This part closes the front of a 25 mm air cylinder and guides the piston rod. Heights are in mm from the step in the cylinder between its 25 and 22 bores, positive forward.
- Cylinder: 25 H8 behind the step, 22 H7 ahead of it from +1 to +7.2, with a lead-in for the seal that narrows from 22.7 at the step.
- Retaining ring JV 25 × 1.2: groove from −2.6 to −1.3, opening 20.6.
- Rod: 11.97, ground, slides 6.3 at up to 38 mm/s.
- Rod collar: 17 diameter, comes back to +3.55, and 0.4 farther under full pressure.
- Piston: its rubber bumper, 14 to 20 diameter, must stop at −3.8 with up to 308 N.
- Air: 7 bar behind the part, 10.5 bar proof; no leak along the rod or the cylinder wall.
- It must come out to the rear, with 5 to 60 °C in use.
- 500 a year.

One piece can be bearing, seal carrier and end stop if it is made of a bearing metal. I use phosphor bronze, turned from bar, with nose, bore and both glands cut in one chucking so that they run true to each other.

The 25 mm flange is 1.3 mm thick and fills the space between the step and the ring's groove. Air presses it forward onto the step, so the ring only keeps it from following the rod. A boss of 18.5 mm passes through the ring's opening and meets the bumper at −3.8. The groove in the boss gives a puller its hold.

The rod's gland gives a 1.5 mm cord 10% squeeze for low drag. The fixed seal on the nose gets 20%. A recess of 17.6 mm in the nose, 1.8 mm deep, takes the rod's collar with 0.3 mm a side and leaves 0.85 mm behind it, more than the bumper gives.

The model, in build123d:

```python
"""Rod cover. Bronze bearing of the rod, and front wall of the cylinder.

Heights (_Z) count forward from the rear face of the cylinder's body; the step, from which the brief counts, is at BORE_Z.
"""

from build123d import *

EDGE = 0.3  # broken edges
CLIP_GROOVE_W = 1.3
MOUTH_D = 26
BORE_D, BORE_Z = 25, 37.3
FRONT_CLIP_Z = 34.7
NOSE_D = 22
ROD_D = 12
TAIL_D = 8
ROD_PLAY = 0.03
PISTON_FRONT = 32.5
PISTON_SEAL_Z = 30
JOINT_SEAL_Z = 30.6
BUMPER_T = 1
FLANGE_PLAY, SPIGOT_FIT = 0.15, 0.03
STOP_BOSS_D, PULL_D, PULL_Z, PULL_W = 18.5, 17.3, 34.4, 0.9  # the rod cover's boss, with a groove for a puller
SKIRT_D, SKIRT_Z, NOSE_Z, ROD_SEAL_Z, NOSE_SEAL_Z = 17.6, 40, 41.8, 36.8, 39.6
COVER_SEAL_Z = 9.5
TAIL_SEAL_Z = 10.8
FRONT_STOP_Z = PISTON_FRONT + BUMPER_T
FLANGE_Z = FRONT_CLIP_Z + CLIP_GROOVE_W
SLIDING, STATIC = 0.1, 0.2
PISTON_SEAL, ROD_SEAL, TAIL_SEAL = (21, 2, SLIDING), (12, 1.5, SLIDING), (8, 1.5, SLIDING)
ROD_COVER_SEAL, REAR_COVER_SEAL, JOINT_SEAL = (19, 1.5, STATIC), (23, 1.5, STATIC), (12, 1, STATIC)
GLAND_W = {1: 1.3, 1.5: 2, 2: 2.65}


def half_section(*corners):
    """Half of a turned section, from (diameter, height) corners."""
    with BuildSketch(Plane.XZ) as section:
        Polygon(*[(d / 2, z) for d, z in corners], align=None)
    return section.sketch


def gland(face_d, z, seal, way):
    """Corners of the groove for a seal that bears on the diameter face_d; way is -1 in a shaft and 1 in a bore."""
    _, cord, squeeze = seal
    depth, width = cord * (1 - squeeze), GLAND_W[cord]
    root, mouth = face_d + 2 * way * depth, face_d - way
    return (mouth, z - width / 2), (root, z - width / 2), (root, z + width / 2), (mouth, z + width / 2)


GLANDS = {"piston": gland(BORE_D, PISTON_SEAL_Z, PISTON_SEAL, -1), "joint": gland(ROD_D - ROD_PLAY, JOINT_SEAL_Z, JOINT_SEAL, 1),
          "rod": gland(ROD_D - ROD_PLAY, ROD_SEAL_Z, ROD_SEAL, 1), "nose": gland(NOSE_D, NOSE_SEAL_Z, ROD_COVER_SEAL, -1),
          "tail": gland(TAIL_D - ROD_PLAY, TAIL_SEAL_Z, TAIL_SEAL, 1), "rear": gland(MOUTH_D, COVER_SEAL_Z, REAR_COVER_SEAL, -1)}


def rod_cover_front():
    """The rod cover's outside from its nose to its flange."""
    nose = NOSE_D - SPIGOT_FIT
    return [(nose - 2 * EDGE, NOSE_Z), (nose, NOSE_Z - EDGE), (nose, BORE_Z), (BORE_D - FLANGE_PLAY - 2 * EDGE, BORE_Z), (BORE_D - FLANGE_PLAY, BORE_Z - EDGE)]


def rod_cover_rear():
    """The rod cover's outside from its stop face to its flange."""
    return [(STOP_BOSS_D, FRONT_STOP_Z), (STOP_BOSS_D, FLANGE_Z), (BORE_D - FLANGE_PLAY, FLANGE_Z)]


def rod_cover_bore():
    return [(SKIRT_D, NOSE_Z), (SKIRT_D, SKIRT_Z), (ROD_D + 2 * EDGE, SKIRT_Z), (ROD_D, SKIRT_Z - EDGE), (ROD_D, FRONT_STOP_Z + EDGE)]


with BuildPart() as cover:
    revolve(half_section(*rod_cover_rear(), *rod_cover_front()[::-1], *rod_cover_bore(), (ROD_D + 2 * EDGE, FRONT_STOP_Z)), Axis.Z)
    for name in ("nose", "rod"):
        revolve(half_section(*GLANDS[name]), Axis.Z, mode=Mode.SUBTRACT)
    # groove for a puller
    with BuildSketch(Plane.XZ):
        with Locations((PULL_D / 2, PULL_Z)):
            Rectangle(BORE_D / 2, PULL_W, align=(Align.MIN, Align.MIN))
    revolve(axis=Axis.Z, mode=Mode.SUBTRACT)

result = cover.part
```
